A caretaker opens this hatch to reach the dirty-water tank of a floor cleaning robot. Origin: middle of the robot's top, z = 0 on its surface, x left, y rear.

It fills the rear right part of a well that reaches 211 mm to the side and 239 mm to the rear, with an 83 mm corner, a side of 3000 mm radius and an end of 1700 mm. Seams of 2.5 mm are centred at x = 50 and y = 111. The well's ledge, 22 mm wide, lies at z = −8.

Two hinges turn about y = 266, z = −12.5. Their pads meet the hatch at z = −6, with M3 screws at x = −50 and 30, y = 213 and 224, reaching 3 mm in. A touch latch at (33, 125) also meets it at z = −6, and must be pushed 1.5 mm to open. Together the hinges hold 0.3 N m against closing. Wet hands, detergent; 300 a year.

Hinge pads and latch both meet the hatch 6 mm down, so it is a flat 6 mm ABS sheet, routed to outline with a 2 mm rounded top edge and 1.5 mm of play in the well.

That leaves 2 mm over the ledge. The latch takes 1.5 mm at its own place, and a push on a free corner also twists the sheet. So I rebate the underside by 1.5 mm where it lies over the ledge, which gives 3.5 mm there. The rebate stops short of the hinges, where the full thickness is needed for the inserts.

Four blind holes, 4 mm wide and 4.5 mm deep, take M3 inserts and leave 1.5 mm of sheet above, so the top stays closed.

The hatch weighs about 0.18 kg, with its middle some 95 mm from the pivot: 0.18 × 9.81 × 0.095 = 0.17 N m. The hinges' 0.3 N m keep it from falling shut.

The part in CadQuery (millimetres):

```python
"""Hatch. Here z counts from the floor: the robot's top, z = 0 in the brief, lies at TOP_Z = 660."""

import math
import cadquery as cq


def sin(angle):
    return math.sin(math.radians(angle))


def cos(angle):
    return math.cos(math.radians(angle))


END_R = 1700
TOP_Z = 660
WELL = (211, 239, 239, 83, 3000)  # opening for the black panels
LEDGE = 22
SEAM_Y, SEAM_X, SEAM, PANEL_GAP, PANEL_EDGE_R = 111, 50, 2.5, 1.5, 2
LID_T = 6
HATCH_REBATE = 1.5
HINGE_BACK = 27
HINGE_PAD = (42, 53)
HATCH_HINGES = [(x, WELL[2] + HINGE_BACK) for x in (-50, 30)]


def level(z):
    return cq.Workplane("XY", origin=(0, 0, z))


def within(sketch, x, y):
    """The part of a sketch that lies between these limits."""
    return sketch.push([(sum(x) / 2, sum(y) / 2)]).rect(x[1] - x[0], y[1] - y[0], mode="i").reset()


def corner_of(size, reach):
    """Centre of a plan's corner, and the bearings at which it meets the side and the end."""
    half, _, _, r, side_r = size
    end, side = cq.Vector(0, reach - END_R), cq.Vector(half - side_r, 0)
    way, apart = (side - end).normalized(), (side - end).Length
    along = ((END_R - r) ** 2 - (side_r - r) ** 2 + apart**2) / (2 * apart)
    centre = end + way * along + cq.Vector(way.y, -way.x) * math.sqrt((END_R - r) ** 2 - along**2)
    return centre, (centre - side).normalized(), (centre - end).normalized()


def plan(size, by=0):
    """The rounded outline, drawn in by so much."""
    half, front, rear, r, _ = size
    points = []
    for sx, sy, reach in ((1, 1, rear), (-1, 1, rear), (-1, -1, front), (1, -1, front)):
        centre, side, end = corner_of(size, reach)
        arc = [centre + way * (r - by) for way in (side, (side + end).normalized(), end)][:: sx * sy]
        following = cq.Vector(0, reach - by) if sx * sy > 0 else cq.Vector(half - by, 0)
        points += [cq.Vector(sx * p.x, sy * p.y, 0) for p in (*arc, following)]
    return cq.Wire.assembleEdges(
        [cq.Edge.makeThreePointArc(*(points + points)[k : k + 3]) for k in range(0, 16, 2)]
    )


def grown(limits, by):
    return limits[0] - by, limits[1] + by


def top_panel(x, y, thickness):
    """The part of the black top between two pairs of seams."""
    r = PANEL_EDGE_R

    def outline(by):
        sketch = cq.Sketch().face(plan(WELL, by=PANEL_GAP + by))
        return within(sketch, grown(x, -SEAM / 2 - by), grown(y, -SEAM / 2 - by))

    sections = [
        outline(r - r * cos(a)).moved(cq.Location(cq.Vector(0, 0, r * sin(a))))
        for a in range(0, 91, 18)
    ]
    edge = level(TOP_Z - r).placeSketch(*sections).loft()
    return level(TOP_Z - thickness).placeSketch(outline(0)).extrude(thickness - r).union(edge)


def insert_holes(z, points):
    return level(z).pushPoints(points).circle(4 / 2).extrude(4.5)  # for heat-set inserts M3


def hinge_pads(hinges, way):
    return [(x, y + way * dy) for x, y in hinges for dy in HINGE_PAD]


HATCH_SCREWS = hinge_pads(HATCH_HINGES, -1)
LID_Z = TOP_Z - LID_T


def hatch_rebate():
    """It runs along the edge that lies over the rim's ledge, and ends short of the hinges."""
    band = cq.Sketch().face(plan(WELL, by=-8)).face(plan(WELL, by=LEDGE + 2), mode="s")
    rebate = within(band, (-300, HATCH_HINGES[0][0] - 20), (SEAM_Y - 8, 300))
    return level(LID_Z).placeSketch(rebate).extrude(HATCH_REBATE).edges("|Z").edges(">X").fillet(8)


def make_hatch():
    return (
        top_panel((-300, SEAM_X), (SEAM_Y, 300), LID_T)
        .cut(hatch_rebate())
        .cut(insert_holes(LID_Z, HATCH_SCREWS))
    )


result = make_hatch()
```
